- Joins a screwed-in leg to the corner of a welding table's box-shaped top.
- Datum: the leg's axis, 50 mm in from both outer faces of the table.
- Above it are the lower rims of two walls, each 22 mm thick, covering 28 to 50 mm from the axis on two sides.
- Below it is the leg: a flat seat 74 mm across and an M42 x 2 stud 21 mm long, tightened to 200 N m.
- The table plate, higher up, has a bore on the leg's axis and others every 100 mm. A cutter 34 mm across must reach every one from below after this part is in place.
- Load: 20 kN upward from the leg.
- Four per table, 1,200 a year; all four seats must lie in one plane.

A square plate large enough to brace the corner would cover the next bores. A triangle with 145 mm sides does not: its long edge passes about 22 mm from their axes, and the cutter needs 17 mm. With 160 mm sides it would foul.

The two short edges lie 38 mm from the leg's axis. They overlap the wall rims by 10 mm and leave a 12 mm ledge outside for a weld. The leg's seat reaches under the rims too, so much of the load passes straight up into the walls.

The M42 thread goes right through. Its core is nearly 40 mm, so the cutter also reaches the corner bore. At 22 mm, the pad is just thicker than the stud is long.

I use S355 because it welds well. The blank is plasma-cut with stock on the seat. Facing and tapping wait until all four are welded on, which puts the seats in one plane.

The part in CadQuery (millimetres):

```python
"""Leg pad. The origin is on the leg's axis, in the face that the leg bears on."""

import cadquery as cq

PAD, PAD_T, PAD_INSET, PAD_R = 145, 22, 12, 5  # a gusset across each corner, clear of the neighbouring bores
LEG_INSET = 50
STUD_THREAD = 42

edge = LEG_INSET - PAD_INSET
pad = (
    cq.Workplane("XY")
    .polyline([(edge, edge), (edge - PAD, edge), (edge, edge - PAD)])
    .close()
    .extrude(PAD_T)
    .edges("|Z")
    .fillet(PAD_R)
    .faces(">Z")
    .workplane(origin=(0, 0, 0))
    .hole(STUD_THREAD)
)

result = pad
```
